- Cross member in a switchgear cabinet. It carries the rear feet of the circuit breaker and the front of the lower switch.
- Datum: x from the panel's left side, y back from the frame's front, z from the floor.
- It joins two side rails with inner faces at x = 30 and 870, z 625 to 685.
- Breaker feet stand at z = 715, with M10 bolts from above at x = 219 and 831, y = 340. The breaker weighs about 100 kg on four feet.
- The switch frame bears from behind at y = 365. It has M8 threads at x = 248 and 802, z = 650, and its bolts come from the front.
- A sensor cable is tied along the beam at z = 688, at x = 350 to 770 in steps of 105.
- Working the switch loads the left M8 bolt with an estimated 1.3 kN upward and 0.7 kN forward.
- Indoors; 400 a year.

Feet from above and a switch from behind ask for a level face and an upright one at right angles. An S235 channel has both, and it can be welded to the rails. But 90 x 45 x 6 can't be bought as a rolled channel: the standard sizes go from 80 to 100 mm high, 10 mm under and over. So the beam is folded from 6 mm plate with an inside radius of 6 mm, 840 mm long; all holes lie in its flat faces. The M10 holes end 8 mm from the bend, where folding could pull them out of round, so they are drilled and tapped afterwards.

The 90 mm back reaches from the rails' lower edge at z = 625 up to the feet at 715. The 45 mm flanges point forward: the breaker's threads lie 25 mm in front of the back, and the M8 heads can be reached from the open side. The 6 mm wall gives the M10 bolts four turns of thread.

Strength doesn't set the section. At the left bolt 1.3 kN x 218 x 622 / 840 = 210 N m over 24.5 cm³ gives 9 MPa. Forward, 0.7 kN gives 113 N m over 6 cm³, or 19 MPa.

The M8 bolts pass 9 mm holes. Five pairs of 5 mm holes, 14 mm apart, take the cable ties.

CAD program (build123d, mm):

```python
"""Middle beam. Origin in the middle of the back's rear face, at x = 450, y = 365, z = 670 in the panel; here x points right, y up and z to the front."""

from build123d import *

WIDTH = 900
MIDDLE = WIDTH / 2
FRAME_TOP = 2180
MEMBER = 60
MEMBER_DEEP = 30
CLEAR_X = WIDTH - 2 * MEMBER_DEEP
SIDE_RAIL_Z = (0, 625, 1638, FRAME_TOP - MEMBER)  # lower edges
CLEARANCE = {4: 4.5, 5: 5.5, 6: 6.6, 8: 9, 10: 11, 12: 13.5}  # holes for bolts, ISO 273 medium
PHASE_MID, PHASE_PITCH = 525, 210
PHASE_STEPS = (-PHASE_PITCH, 0, PHASE_PITCH)
PHASE_X = [PHASE_MID + step for step in PHASE_STEPS]
SWITCH_HALF = 305
BEAM_HIGH, BEAM_FLANGE, BEAM_THICK, BEAM_HOLE = 90, 45, 6, 25
BEAM_Z = SIDE_RAIL_Z[1]
KNIFE_SHAFT = (540, 650)
KNIFE_BOLT_X = SWITCH_HALF - 28
BEAM = (BEAM_HIGH, BEAM_FLANGE, BEAM_THICK)
CASE_X = (245, 805)
FOOT_HOLE = 26
FOOT_X = (CASE_X[0] - FOOT_HOLE, CASE_X[1] + FOOT_HOLE)
TIE_HOLE, TIE_PITCH = 5, 14  # for cable ties
SENSOR_LOOM_Z, SENSOR_TIE_X = 688, [PHASE_X[2] + 35 - k * PHASE_PITCH / 2 for k in range(5)]
O = (0, 0)
CUT = Mode.SUBTRACT
THROUGH = 2500


def boss(d, start, end, along="z", at=(O,), mode=Mode.ADD):
    """Cylinders along an axis; at holds the other two coordinates of each, in the order x, y, z."""
    low = min(start, end)
    planes = [{"x": Plane((low, u, v), z_dir=(1, 0, 0)), "y": Plane((u, low, v), z_dir=(0, 1, 0)), "z": Plane((u, v, low))}[along] for u, v in at]
    add([Solid.make_cylinder(d / 2, abs(end - start), plane) for plane in planes], mode=mode)


def holes(d, at=(O,), along="z", start=-THROUGH, end=THROUGH):
    boss(d, start, end, along, at, CUT)


def prism(sketch, start, end, along="z", mode=Mode.ADD):
    """Extrudes a sketch, whose two coordinates are the other two in the order x, y, z."""
    plane, way = {"x": (Plane.YZ.offset(start), (1, 0, 0)), "y": (Plane.XZ.offset(-start), (0, 1, 0)), "z": (Plane.XY.offset(start), (0, 0, 1))}[along]
    extrude(sketch.moved(plane.location), amount=end - start, dir=way, mode=mode)


def outline(points):
    """A closed outline; a third number rounds that corner."""
    area = sum(a[0] * b[1] - a[1] * b[0] for a, b in zip(points, [*points[1:], points[0]]))
    with BuildSketch() as sketch:
        Polygon(*[p[:2] for p in (points if area > 0 else points[::-1])], align=None)
        for x, y, radius in (p for p in points if len(p) > 2):
            fillet(sketch.vertices().sort_by_distance((x, y, 0))[0], radius)
    return sketch.sketch


def folded_channel(wide, legs, wall):
    """A channel folded from plate, with an inside radius of one wall: its back lies on the first axis, centred."""
    x = wide / 2
    return outline([(-x, 0, 2 * wall), (x, 0, 2 * wall), (x, legs), (x - wall, legs), (x - wall, wall, wall), (wall - x, wall, wall), (wall - x, legs), (-x, legs)])


KNIFE_BOLTS = [(PHASE_MID + side * KNIFE_BOLT_X - MIDDLE, KNIFE_SHAFT[1] - BEAM_Z - BEAM_HIGH / 2) for side in (-1, 1)]
BEAM_TIES = [(x - MIDDLE, SENSOR_LOOM_Z - BEAM_Z - BEAM_HIGH / 2 + side * TIE_PITCH / 2) for x in SENSOR_TIE_X for side in (-1, 1)]


def beam(section):
    """A channel from side to side, with its back on z = 0."""
    with BuildPart() as part:
        prism(folded_channel(*section), -CLEAR_X / 2, CLEAR_X / 2, "x")
    return part.part


def breaker_beam():
    """Its upper flange, at +y, is tapped for the breaker's feet."""
    with BuildPart() as part:
        add(beam(BEAM))
        holes(10, [(x - MIDDLE, BEAM_HOLE) for x in FOOT_X], "y", start=0)
    return part.part


with BuildPart() as part:
    add(breaker_beam())
    holes(CLEARANCE[8], KNIFE_BOLTS)
    holes(TIE_HOLE, BEAM_TIES)

result = part.part
```
